This part carries a palletizing arm on a bought reducer. Datum: centre of its underside, z up, x forward. The stand below has M20 threads at (±290, ±215) and (±215, ±290), and 16 mm pins at (±280, −280). The reducer's fixed half rests at z 235: pilot 350, twelve M16 on a 280 circle. Its turning half, 410 across, comes down to z 245, the heads of its screws, out to 474 across, sweep round above z 304, and a dog above z 308. A fixed cable tube, 95 across, rises on the axis. Cables enter through the rear face at x −330, by an opening 230 × 120 centred at z 112. Round it a connector box takes four M8 at y ±149, z 55 and 175, and a cable clamp two M6 at y 0, z 42 and 182. The robot is lifted by four M20 eye bolts in the foot, at (±245, ±245), and the reducer is greased through the drum.

In front, a stop lever 25 thick rocks 13° each way on a 25 mm pin at x 277, z 72. Its waist, 118 above the pin, is 40 in radius and pushes sideways with 220 kN, the pin back with 110. A cover over the lever takes four M8 at y ±89, z 75 and 179. A crash tips everything with 45 kN m. Dusty hall; 200 a year.

A drum, a foot, a cable duct and a lever pocket in one piece suggest a casting. Cast iron is stiff and cheap, weight does no harm down here, and sand patterns suit 200 a year.

The foot is 660 square and 40 thick. The drum tapers from 602 to 586 across and ends at z 300, 4 mm under the reducer's screw heads and 8 under the dog. Its walls are about 18 thick. The reducer sits on a floor 35 thick, with six ribs of 14 below it that lead its load into the drum. A bore of 97 in that floor takes the cable tube's foot, and both seats are finished in one set-up so that they run true.

The floor round the reducer's seat is milled at z 241, out to 420 across. Left rough, at z 243, it would lie only 2 mm under the reducer's turning half, and a sand casting of this size can be 2 mm out, so the two might rub. The milled face leaves 4 mm, and reaches 5 past the turning half all round.

The lever's pocket has flanks at 18°, which meet its waist at 13° of swing. Behind the pocket, whose floor leans 2°, the drum is solid for 26 mm at the pin's height and 21.5 at z 200. A buttress 76 wide deepens the 26 to 51 for the pin. Above z 200 the front is flat, so the lever has room to bend.

The part in CadQuery (millimetres):

```python
"""Base."""

import math
import cadquery as cq

DRAFT = 2  # degrees, on castings
STOCK = 3  # machining stock on castings
LEAD_IN = 1  # chamfer at the mouth of a seat
TOOLING = 6.6  # holes through which a casting is screwed to the machine's table
GRIP = 0.03  # of a light press fit that a shoulder or key secures: a shaft is this much over its bore, a seat this much under a bought ring or pin
PITCH = {6: 1, 8: 1.25}  # ISO 261, coarse
CLEARANCE = {16: 17.5, 20: 22}  # ISO 273, medium
NOTCH = (8, 6, 26)  # a zero notch: width, depth, length
DRILL_POINT = 0.5 / math.tan(math.radians(59))  # height of a 118 degree point, times the diameter


def polar(radius, angle):
    return (radius * math.cos(math.radians(angle)), radius * math.sin(math.radians(angle)))


def ring(count, circle, start=0):
    """Spots on a pitch circle."""
    return [polar(circle / 2, start + 360 * k / count) for k in range(count)]


def grid(xs, ys):
    return [(x, y) for x in xs for y in ys]


def both(size):
    return (-size, size)


# The hollow cycloidal reducer
J1_PILOT, J1_HUB = 410, 350
J1_FRONT = 40 + 75 + 10  # flange, case in front of the flange, carrier in front of the case
J1_HUB_SCREWS = (12, 280)  # count, pitch circle

FOOT, FOOT_CORNER, FOOT_HEIGHT = 660, 70, 40
FOOT_SPOTS = grid(both(290), both(215)) + grid(both(215), both(290))
DOWEL_SPOTS, DOWEL = [(-280, -280), (280, -280)], 16  # a round pin and a diamond pin
J1_FACE = 360  # the underside of the arm's turning body, on the reducer's flange
BASE_FLOOR, BASE_ROOF, BASE_RIM = J1_FACE - J1_FRONT, 200, 300
BASE_OUTLINE = [(0, 20), (630, 20), (630, FOOT_HEIGHT - 2), (602, FOOT_HEIGHT + 6, 14), (586, BASE_RIM, 34), (450, BASE_RIM, 6), (444, BASE_FLOOR + 8, 8), (0, BASE_FLOOR + 8)]
BASE_ROOM = [(0, -STOCK), (566, -STOCK), (552, 282, 16), (482, 282, 12), (472, BASE_ROOF, 20), (0, BASE_ROOF)]
BASE_RIBS, BASE_RIB = 6, [(170, 205), (283, 90), (283, 288), (228, 288), (228, 205)]
RIB = 14
DUCT_FACE, DUCT_WIDTH, DUCT_HEIGHT, DUCT_WINDOW = -FOOT / 2, 332, 218, (230, 120, 112)  # window: width, height, centre
CABLE_TUBE_OD = 95
BOX_WIDTH = 256
BOX_SPOTS = grid((55, 175), both(BOX_WIDTH / 2 + 21))  # z, y
HARNESS_SPOTS = ring(2, 140)
PAWL_WAIST = (118, 40)
PAWL_THICKNESS = 25
PAWL_SWING, POCKET_FLARE, POCKET_TOP, PAWL_PLAY, PAWL_PIN = 13, 18, 128, 0.5, (25, 70)  # degrees each way, of the pawl and of the flanks
PAWL_FLOOR = cq.Plane((277, 0, 72), (0, 1, 0), (1, 0, math.tan(math.radians(DRAFT))))  # at the pin; y runs up
PAWL_PAD = cq.Plane(PAWL_FLOOR.toWorldCoords((0, 0, PAWL_THICKNESS + 2 * PAWL_PLAY)), PAWL_FLOOR.xDir, PAWL_FLOOR.zDir)
PAWL_PAD_WIDTH = 224
PAWL_BACKING, PAWL_BUTTRESS = 251, (226, 76)  # the drum's wall is solid from this x; behind the pin from this x, so wide
BASE_PORT_ANGLE = 75


def outline(points):
    """A closed polygon; a third number rounds that corner."""
    corners = [cq.Vector(p[0], p[1], 0) for p in points]
    sketch = cq.Sketch().face(cq.Wire.makePolygon(corners, close=True))
    for x, y, *radius in points:
        if radius:
            sketch = sketch.vertices(cq.selectors.NearestToPointSelector((x, y, 0))).fillet(radius[0]).reset()
    return sketch


def rounded(width, height, radius):
    return cq.Sketch().rect(width, height).vertices().fillet(radius).reset()


def turned(points):
    """(diameter, height) corners, revolved about Z."""
    section = outline([(d / 2, *rest) for d, *rest in points])
    return cq.Workplane("XZ").placeSketch(section).revolve(360, (0, 0, 0), (0, 1, 0))


def tapped(plane, spots, screw, depth):
    """Blind threads, each with the drill that goes before the tap."""
    core = round(screw - PITCH[screw] + 0.01, 1)
    floor = depth + 3 * PITCH[screw]
    tool = turned([(0, 0), (screw, 0), (screw, -depth), (core, -depth), (core, -floor), (0, -floor - core * DRILL_POINT)]).val()
    return cq.Workplane(plane).pushPoints(spots).eachpoint(lambda loc: tool.moved(loc), True)


def pawl_pocket():
    """Its flanks touch the pawl's waist and clear its foot. Above them the drum is flat, which leaves the pawl room to bend."""
    flare = math.radians(POCKET_FLARE)
    radius = PAWL_WAIST[1] + PAWL_WAIST[0] * math.sin(math.radians(PAWL_SWING) - flare)
    apex = -radius / math.sin(flare)
    mouth = (POCKET_TOP - apex) * math.tan(flare)
    side = [(mouth, POCKET_TOP, 4), (FOOT / 2, POCKET_TOP), (FOOT / 2, BASE_RIM)]
    points = [(0, apex, radius), *side, *((-x, *rest) for x, *rest in side[::-1])]
    return cq.Workplane(PAWL_FLOOR).placeSketch(outline(points)).extrude(60)


def base_skin():
    foot = (
        cq.Workplane("XY", origin=(0, 0, -STOCK))
        .placeSketch(rounded(FOOT, FOOT, FOOT_CORNER))
        .extrude(FOOT_HEIGHT + STOCK, taper=DRAFT)
        .faces(">Z").edges().fillet(6)
    )
    pad_sides = [(-PAWL_PAD_WIDTH / 2, -40), (PAWL_PAD_WIDTH / 2, -40), (PAWL_PAD_WIDTH / 2 - 6, POCKET_TOP + 5), (6 - PAWL_PAD_WIDTH / 2, POCKET_TOP + 5)]
    pad = cq.Workplane(PAWL_PAD).polyline(pad_sides).close().extrude(-45)
    duct = (
        cq.Workplane("XY", origin=(DUCT_FACE + 44, 0, -STOCK))
        .placeSketch(rounded(100, DUCT_WIDTH, 6))
        .extrude(DUCT_HEIGHT + STOCK, taper=1)
    )
    # machined flat underneath and at the duct
    limits = cq.Workplane("XY", origin=(DUCT_FACE, 0, 0)).box(FOOT + 20, FOOT + 20, BASE_RIM + 20, centered=(False, True, False))
    return foot.union(turned(BASE_OUTLINE)).union(pad).cut(pawl_pocket()).union(duct).intersect(limits)


def base_room():
    """The ribbed hollow, and the window that leads to the connector box."""
    width, height, centre = DUCT_WINDOW
    room = turned(BASE_ROOM)
    rib = cq.Workplane("XZ").polyline(BASE_RIB).close().extrude(RIB / 2, both=True)
    for k in range(BASE_RIBS):
        room = room.cut(rib.rotate((0, 0, 0), (0, 0, 1), (k + 0.5) * 360 / BASE_RIBS))
    backing = cq.Workplane("YZ", origin=(PAWL_BACKING, 0, 0)).rect(FOOT + 20, FOOT + 20).extrude(100)
    buttress = (
        cq.Workplane("XY", origin=(PAWL_BUTTRESS[0], 0, -STOCK))
        .box(FOOT / 2 - PAWL_BUTTRESS[0], PAWL_BUTTRESS[1], BASE_RIM, centered=(False, True, False))
        .edges("|Z").fillet(12)
    )
    window = (
        cq.Workplane("YZ", origin=(DUCT_FACE - 10, 0, centre))
        .rect(width, height)
        .extrude(90)
        .edges("|X").fillet(20)
    )
    return room.cut(backing).cut(buttress).union(window)


base = base_skin().cut(base_room())

# Seats of the reducer and of the cable tube
seat = BASE_FLOOR + 6  # milled as far as the reducer's case turns over it
base = base.cut(turned([
    (0, BASE_FLOOR), (J1_HUB, BASE_FLOOR), (J1_HUB, seat - LEAD_IN), (J1_HUB + 2 * LEAD_IN, seat),
    (J1_PILOT + 10, seat), (J1_PILOT + 10, seat + STOCK + 1), (0, seat + STOCK + 1),
]))
tube_seat, tube_bore = BASE_ROOF + 2, CABLE_TUBE_OD + 2
base = base.cut(turned([
    (0, tube_seat - STOCK - 1), (150, tube_seat - STOCK - 1), (150, tube_seat), (tube_bore + 2 * LEAD_IN, tube_seat),
    (tube_bore, tube_seat + LEAD_IN), (tube_bore, BASE_FLOOR + 2), (0, BASE_FLOOR + 2),
]))

# Holes in the foot: screws, dowels, lifting eyes, and the spot face of the bonding conductor
foot_top = cq.Workplane("XY", origin=(0, 0, FOOT_HEIGHT))
base = (
    base.copyWorkplane(foot_top).pushPoints(FOOT_SPOTS).cboreHole(CLEARANCE[20], 44, 3)
    .copyWorkplane(foot_top).pushPoints(DOWEL_SPOTS).hole(DOWEL)
    .copyWorkplane(foot_top).pushPoints(grid(both(245), both(245))).hole(20)
    .copyWorkplane(foot_top).pushPoints([(-280, 280)]).hole(24, 2)
)

# Holes in the roof: the carrier's screws, tooling
roof = cq.Workplane(cq.Plane((0, 0, BASE_ROOF), (1, 0, 0), (0, 0, -1)))
floor = cq.Workplane("XY", origin=(0, 0, BASE_FLOOR))
base = (
    base.copyWorkplane(roof).pushPoints(ring(*J1_HUB_SCREWS, 15)).cboreHole(CLEARANCE[16], 28, 2)
    .copyWorkplane(floor).pushPoints(ring(6, J1_HUB_SCREWS[1])).hole(TOOLING)
)

# Ports, M10x1; a hose joins the two
port = cq.Workplane(cq.Plane((*polar(295, BASE_PORT_ANGLE), 243), (0, 0, 1), (*polar(1, BASE_PORT_ANGLE), 0)))
base = (
    base.copyWorkplane(port).pushPoints([(0, 0)]).hole(10, 18.5)
    .copyWorkplane(floor).pushPoints([polar(63, BASE_PORT_ANGLE)]).hole(10)
)

# The pawl's pin
base = (
    base.copyWorkplane(cq.Workplane(PAWL_FLOOR)).pushPoints([(0, 0)])
    .hole(PAWL_PIN[0] - GRIP, PAWL_FLOOR.origin.x - PAWL_BUTTRESS[0] + 1)
)

# Blind threads
duct_plane = cq.Plane((DUCT_FACE, 0, 0), (0, 0, 1), (-1, 0, 0))  # x runs up
window_plane = cq.Plane((DUCT_FACE, 0, DUCT_WINDOW[2]), (0, 0, 1), (-1, 0, 0))
base = (
    base.cut(tapped(duct_plane, BOX_SPOTS, 8, 18))
    .cut(tapped(window_plane, HARNESS_SPOTS, 6, 15))
    .cut(tapped(duct_plane, [(184, 84)], 8, 18))  # the power cable's earth
    .cut(tapped(foot_top.plane, [(-280, 280)], 8, 20))  # the bonding conductor
    .cut(tapped(PAWL_PAD, grid(both(89), (2, 106)), 8, 15))
)

# An end mill's slot that runs out along the rim
width, depth, length = NOTCH
notch = (
    cq.Workplane("XY", origin=(250 + length / 2, 0, BASE_RIM - depth))
    .slot2D(length + width, width)
    .extrude(depth + 1)
    .rotate((0, 0, 0), (0, 0, 1), -67.5)
)

result = base.cut(notch)
```
